This piece joins the two end castings of a small electric motor and holds its stator. Positions count from its front end.

1. The stator stack is steel, 56.44 to 56.52 mm across, and fills 0 to 40 mm. It must not turn under 0.9 N m.
2. The front casting takes the first 4 mm in a 58.00 mm bore.
3. The rear casting enters the other end with a spigot 56.35 mm across and 2.5 mm long.
4. The castings' shoulders stand 43.5 mm apart, and three screws clamp them with about 3 kN in all.
5. The outside is visible and meets damp air.
6. 20,000 a year.

The shell is a plain ring, so I turn it from S355 tube, bore and outside in one chucking so that both castings line up. It is painted black, with the fits masked.

The bore is 56.40 H7, which makes the stack 0.01 to 0.12 mm tight. At the loosest, hoop stress is 0.01/56.4 × 206,000 = 37 MPa, which presses with 0.95 MPa and, at a friction of 0.1, grips with 7,090 mm² × 0.95 × 0.1 × 0.028 m = 19 N m. At the tightest the same sum gives 438 MPa, above yield, so the tube stretches slightly for good and keeps its hold.

The outside is turned to 57.87 mm. The stack swells it by about 0.08, to 57.95, which leaves 0.05 mm of play in the front casting. The wall is 0.735 mm, and 3 kN of clamping puts only 3,000/132 mm² = 23 MPa in it. A lead-in 0.6 mm long at the rear bore edge starts the stack.

CAD program (CadQuery, mm):

```python
"""Shell."""

import cadquery as cq

EDGE = 0.3  # broken edges and lead-ins
FLANGE_L = 25
REGISTER_L = 4
BODY_D, BODY_END = 58, 64.5
SHELL_BORE = 56.4
REGISTER_PLAY, STATOR_FIT = 0.05, 0.08
SHELL_D = BODY_D - REGISTER_PLAY - STATOR_FIT  # the thin shell swells by the stator's fit
STACK_Z = FLANGE_L - REGISTER_L
SHELL_L = BODY_END - STACK_Z


out, bore = SHELL_D / 2, SHELL_BORE / 2
shell = (
    cq.Workplane("XZ")
    .polyline([
        (bore, 0),
        (out - EDGE, 0),
        (out, EDGE),
        (out, SHELL_L),
        (bore + EDGE, SHELL_L),
        (bore, SHELL_L - 2 * EDGE),
    ])
    .close()
    .revolve(360, (0, 0, 0), (0, 1, 0))
)

result = shell
```
